A pair of wheels turns a robot's rubber track round at its rear end, one on each side of the guide lugs inside the belt. Design one of them. The belt's inner face must run 35 mm from the axle; the lugs are 32 mm wide at their root, centred on the track, and the belt is 80 mm wide. The wheel sits on a metal sleeve 12 mm across, whose 16 mm collar ends 13.5 mm from the track's middle and whose outer end, under a 24 mm washer, is at 35 mm. Its share of the belt's pull is up to 260 N, at 85 rpm, in water, grit and sunlight. Yearly need: 400.

Grit and water rule out anything that rusts or swells, and 400 a year of a thick, simple disc does not call for a mould. I turn it from black acetal rod, in the carbon-filled grade that bears sunlight.

The rim is 70 mm across and runs from 17 to 37 mm off the track's middle, which leaves 1 mm beside the lugs. Both rim edges have 1 mm chamfers, so a wandering belt is not cut. The hub narrows to 18 mm towards the collar and stops against it.

The bore is 11.92 mm, so the sleeve is pressed in with 0.08 mm of grip. On the outside the face is dished, and the hub ends at 34.8 mm, 0.2 mm short of the sleeve. The washer therefore clamps metal, and the plastic cannot creep and loosen the axle.

The part in FreeCAD (millimetres):

```python
"""Idler wheel."""

import FreeCAD as App
import Part
from FreeCAD import Vector

END_R = 35
WHEEL_IN, WHEEL_OUT, WHEEL_DISH = 17, 37, 2  # from the track's middle
AXLE_SLEEVE_D, HUB_IN, HUB_OUT = 12, 13.5, WHEEL_OUT - WHEEL_DISH - 0.2  # a wheel's hub ends short of its metal sleeve


def half_section(*steps):
    """Half the section of a turned piece, through steps (diameter, z) or (diameter, z, chamfer)."""
    corners = []
    for k, step in enumerate(steps):
        here = Vector(step[0] / 2, 0, step[1])
        if len(step) > 2:
            for n in (steps[k - 1], steps[(k + 1) % len(steps)]):
                corners.append(here + (Vector(n[0] / 2, 0, n[1]) - here).normalize() * step[2])
        else:
            corners.append(here)
    return Part.Face(Part.makePolygon(corners + corners[:1]))


grip = AXLE_SLEEVE_D - 0.08  # its sleeve is pressed in
wheel = half_section((grip, HUB_IN, 0.7), (18, HUB_IN), (24, WHEEL_IN), (2 * END_R, WHEEL_IN, 1), (2 * END_R, WHEEL_OUT, 1), (2 * END_R - 10, WHEEL_OUT),
                     (2 * END_R - 14, HUB_OUT), (grip, HUB_OUT)).revolve(Vector(0, 0, 0), Vector(0, 0, 1), 360)

result = wheel
Part.show(result)
```
